Inside a vertical tube of 55 mm bore, a round probe 27 mm across slides down the axis and drags a sensor ribbon behind it. The ribbon is 36 mm wide and 0.25 mm thick, and comes in level through a window at the rear. Take its mid-plane as datum. Once the probe has sunk past, this part must turn the ribbon downward without a crease, into two slots that face each other across the axis. Their mouths are 7.4 mm wide, centred on the tube's cross plane, and lie 8.5 mm below the datum; from 10 mm further down the slots are 2.4 mm wide. On the slots' tops, from 21.3 mm off the axis outward, stand the screwed ears of another part, which reach 3.3 mm behind the cross plane. The part keeps to the rear half of the tube. It also stops the probe from leaning back, with up to 200 N at launch. It works dry, in dust and at -100 C; two are needed a year.

The ribbon has to bend exactly where the probe passes, so the part is a half ring with a gap for the probe. Two horns carry only the ribbon's edges, from 14.9 mm off the axis outward. Their front top edges are rounded to 5 mm, 20 times the ribbon's thickness, and their front faces stand 1.2 mm behind the axis, in line with the slots. The ribbon spans the gap, and would rub on sharp edges where the bore meets this rounding and the front faces. So the 1.5 mm round of the bore's top rim runs on down these edges, at 6 times the ribbon's thickness. The bore's lower rim and the horns' lower front edges share a round of 1 mm.

The ring is 8 mm high and fills the space down to the slots, with 0.5 mm left under the ribbon's mid-plane. It is 42 mm wide, which leaves 0.3 mm to the ears on either side. Its bore clears the hull by 0.1 mm and is rounded to 1.5 mm above and 1 mm below, so 5.5 mm of height backs the probe. As the bore's radius is 0.1 mm larger than the hull's, they touch on a strip only about 3 mm wide: by Hertz's formula 200 N press there with 17 MPa at most, even on bare titanium, and aluminium 6061-T6 yields at about 275 MPa. It is milled from aluminium, as two a year pay for no mould. Two M2.5 screws come through the tube's wall, 30 degrees either side of the rear.

The part in build123d (millimetres):

```python
"""Entry guide. A half ring behind the probe. Once the probe has sunk below it, its round horns turn the ribbon down into the slots.
The z axis is the tube's, the front is +y, and z = 0 is the ring's top, 0.5 below the ribbon's mid-plane."""

from math import cos, radians, sin
from build123d import *

PITCH = {2: 0.4, 2.5: 0.45, 3: 0.5, 4: 0.7, 5: 0.8, 6: 1.0}  # ISO 261 coarse
RUN_OUT = 3  # pitches of drilled hole under a blind thread
TOWER_D, TOWER_WALL = 58, 1.5
TOWER_R, TOWER_IN = TOWER_D / 2, TOWER_D / 2 - TOWER_WALL
ENTRY_GUIDE_W, ENTRY_GUIDE_H, ENTRY_GUIDE_R, ENTRY_RIM_R, ENTRY_GUIDE_GAP = 42, 8, 5, 1.5, 0.5
ENTRY_FOOT_R = 1  # round of the lower edges; it turns the horns' corners, so it stays below ENTRY_RIM_R
ENTRY_SCREWS = [(240, 150), (300, 150)]
LANE_TAP = 5.5
LANE_HALF = 1.2
LEAN_PLAY = 0.1  # between the probe's hull and the guide behind it
MOLE_D = 27
MOLE_R = MOLE_D / 2
DECK_Z = 139
DECK_T = 2
MONITOR_H = 14
MONITOR_Z = DECK_Z + DECK_T + MONITOR_H  # height of the ribbon's mid-plane in the whole product; the screws' 150 counts from the same zero
HANGING = (Align.CENTER, Align.CENTER, Align.MAX)


def polar(radius, angle, z=0.0):
    return (radius * cos(radians(angle)), radius * sin(radians(angle)), z)


def facing(point, way):
    """A place at point whose z axis looks along way."""
    return Plane(point, z_dir=way).location


def nearest(vertices, points):
    return [vertices.sort_by_distance((*point, 0))[0] for point in points]


def hole(d, depth):
    """A hole that runs down from each current location."""
    Cylinder(d / 2, depth, align=HANGING, mode=Mode.SUBTRACT)


def tapped_hole(size, depth):
    """A blind thread with its drilled run-out."""
    hole(size, depth)
    hole(size - PITCH[size], depth + RUN_OUT * PITCH[size])


ENTRY_GUIDE_TOP = MONITOR_Z - ENTRY_GUIDE_GAP

with BuildPart() as guide:
    with BuildSketch(Plane.XZ):
        with Locations((TOWER_IN, 0)):
            Rectangle(TOWER_IN - MOLE_R - LEAN_PLAY, 2 * ENTRY_GUIDE_H, align=(Align.MAX, Align.CENTER))  # the side view cuts off its upper half
    revolve(axis=Axis.Z)
    with BuildSketch(Plane.YZ.offset(-ENTRY_GUIDE_W / 2)) as side:
        with Locations((-LANE_HALF, 0)):
            Rectangle(TOWER_R, 2 * ENTRY_GUIDE_H, align=(Align.MAX, Align.MAX))
        fillet(nearest(side.vertices(), [(0, 0)]), ENTRY_GUIDE_R)
    extrude(amount=ENTRY_GUIDE_W, mode=Mode.INTERSECT)
    for z, radius in ((0, ENTRY_RIM_R), (-ENTRY_GUIDE_H, ENTRY_FOOT_R)):  # from the bore's rims, the rounds run on along the horns' edges
        fillet(guide.edges().sort_by_distance((0, -MOLE_R, z))[0], radius)
    with Locations(*[facing(polar(TOWER_IN, angle, z - ENTRY_GUIDE_TOP), polar(1, angle)) for angle, z in ENTRY_SCREWS]):
        tapped_hole(2.5, LANE_TAP)

result = guide.part
```
